The dirt swept up by a floor robot is thrown rearward into a drawer that a cleaner pulls out at the back, one in each of 300 robots a year. From the floor under the drive axle, a steel plate at z 100 closes it from above. A foam seal 3 mm thick, 240 × 175 mm outside and 6 mm wide, is stuck on the drawer's rim and is squeezed to 2.2 mm under that plate. Two rails have ledges at z 94.8 from x ±114 outward, with side faces at x ±122. Stops stand at y 169, and the skin at y 380 has an opening 252 mm wide.

Dirt arrives through a passage of 184 × 20 mm centred at z 54, which ends in a soft seal at y 196. A filter box of 127 × 77 × 30.5 mm hangs inside at the top rear. A sprung 4.5 mm ball in the plate, at x −62, y 177, holds the drawer shut. A bow handle has M4 threads 64 mm apart. It must hold 1.8 litres, up to 20 N, and clear the floor by 15 mm.

A light tub with a rim is a natural vacuum forming: 3 mm ABS, formed upside down, with walls that lean by 3 degrees. At the rim it is 222 × 156 mm, and its underside is 20 mm above the floor. Less the filter box, about 2 litres remain.

The formed flange is also the runner. It rests 7 mm deep on each ledge with 1 mm of side play, so no slides are added. Its front corners taper by 8 mm over 20 to find the rails.

The mouth, 184 × 20 mm, is routed in the front wall. Its sill lies 21 mm above the inside floor, so 0.6 litre stays below it; dirt above that can slide back when the drawer is tipped. The catch ball drops into a 3.8 mm hole in the flange. A ramp 5 mm long and 1.5 deep at the front edge pushes the ball up first. Two holes at the back take the handle.

The part in FreeCAD (millimetres):

```python
"""Dust drawer. A tub with a mouth in its front wall; the base plate is its lid."""

import math

import FreeCAD as App
import Part
from FreeCAD import Vector

WALL = 3  # formed ABS
BASE_Z = 100
MOUTH = (184, 20, 3.2)
MOUTH_Z = 54
DRAWER_W, DRAWER_L, DRAWER_Y, DRAWER_FOOT, DRAWER_GAP = 222, 156, 272, 20, 2.2  # 2 litres, 0.6 of them under the mouth's sill
DRAWER_RIM, DRAWER_FLANGE, DRAWER_FRONT, DRAWER_BACK, DRAWER_TAPER = BASE_Z - DRAWER_GAP, 121, 169, 362, (8, 20)
HANDLE_PITCH = 64
HANDLE_Z = 56
CATCH_AT, CATCH_HOLE, CATCH_RAMP = (-62, DRAWER_FRONT + 8), 3.8, (12, 5, 1.5)  # the ball meets the drawer only in the last 8 of its way, on a ramp: width, length, depth
CLEAR = {3: 3.4, 4: 4.5, 5: 5.5, 6: 6.6}  # clearance holes
DRAFT = math.radians(3)


def both(points):
    """Half an outline and its mirror image."""
    return [*points, *[(-x, y) for x, y in points[::-1]]]


def rounded(width, height, corner, z=0):
    """The outline of a rounded rectangle, centred on the z axis."""
    x, y = width / 2 - corner, height / 2 - corner
    centres = [(x, y), (-x, y), (-x, -y), (x, -y)]
    arcs = [
        Part.makeCircle(corner, Vector(cx, cy, z), Vector(0, 0, 1), 90 * i, 90 * (i + 1))
        for i, (cx, cy) in enumerate(centres)
    ]
    edges = []
    for arc, following in zip(arcs, arcs[1:] + arcs[:1]):
        start = arc.valueAt(arc.LastParameter)
        end = following.valueAt(following.FirstParameter)
        edges += [arc, Part.makeLine(start, end)]
    return Part.Wire(edges)


def prism(points, along):
    return Part.Face(Part.makePolygon([*points, points[0]])).extrude(along)


def grown(size, by):
    return size[0] + 2 * by, size[1] + 2 * by, size[2] + by


def tub(size, corner, z0, z1, edge, inset):
    """A rounded box, of that size at z0, that narrows by 3 degrees down to its closed end z1."""
    end = z1 + inset
    outlines = []
    for z in (z0 + 15, end):
        less = inset + math.tan(DRAFT) * (z0 - z)
        outlines.append(rounded(*grown((*size, corner), -less), z))
    box = Part.makeLoft(outlines, True, True)
    return box.makeFillet(edge - inset, [e for e in box.Edges if abs(e.CenterOfMass.z - end) < 0.01])


def drawer_body(inset):
    """A bowl that hangs from a flat sheet, blended into it."""
    bowl = tub((DRAWER_W, DRAWER_L), 14, DRAWER_RIM, DRAWER_FOOT, 8, inset).translated(Vector(0, DRAWER_Y, 0))
    sheet_z = DRAWER_RIM - WALL + inset
    sheet = Part.makeBox(270, 240, 25, Vector(-135, DRAWER_FRONT - 14, sheet_z))
    body = bowl.fuse(sheet)
    # the loop where the bowl meets the sheet, without the sheet's own outline
    seam = [
        e for e in body.Edges
        if abs(e.CenterOfMass.z - sheet_z) < 0.01
        and abs(e.CenterOfMass.x) < DRAWER_W / 2
        and abs(e.CenterOfMass.y - DRAWER_Y) < DRAWER_L / 2
    ]
    return body.makeFillet(2 + inset, seam)


flange = both([
    (DRAWER_FLANGE - DRAWER_TAPER[0], DRAWER_FRONT),
    (DRAWER_FLANGE, DRAWER_FRONT + DRAWER_TAPER[1]),
    (DRAWER_FLANGE, DRAWER_BACK),
])
drawer = drawer_body(0).common(prism([Vector(x, y, 0) for x, y in flange], Vector(0, 0, DRAWER_RIM)))
drawer = drawer.cut(drawer_body(WALL))

wide, long, deep = CATCH_RAMP
ramp_x = CATCH_AT[0] - wide / 2
ramp = prism(
    [
        Vector(ramp_x, DRAWER_FRONT, DRAWER_RIM - deep),
        Vector(ramp_x, DRAWER_FRONT + long, DRAWER_RIM),
        Vector(ramp_x, DRAWER_FRONT, DRAWER_RIM),
    ],
    Vector(wide, 0, 0),
)
drawer = drawer.cut(ramp)

mouth = Part.Face(rounded(*MOUTH)).extrude(Vector(0, 0, -DRAWER_Y))
mouth.Placement = App.Placement(Vector(0, 0, MOUTH_Z), App.Rotation(Vector(1, 0, 0), 90))
drawer = drawer.cut(mouth)

drawer = drawer.cut(Part.makeCylinder(CATCH_HOLE / 2, 6, Vector(*CATCH_AT, DRAWER_RIM - 5)))

# the handle's screws stand square to the leaning rear wall
rear_y = DRAWER_Y + DRAWER_L / 2 - math.tan(DRAFT) * (DRAWER_RIM - HANDLE_Z)
outward = Vector(0, math.cos(DRAFT), -math.sin(DRAFT))
for x in (-HANDLE_PITCH / 2, HANDLE_PITCH / 2):
    drawer = drawer.cut(Part.makeCylinder(CLEAR[4] / 2, 13, Vector(x, rear_y, HANDLE_Z) - outward * 12, outward))

result = drawer
Part.show(result)
```
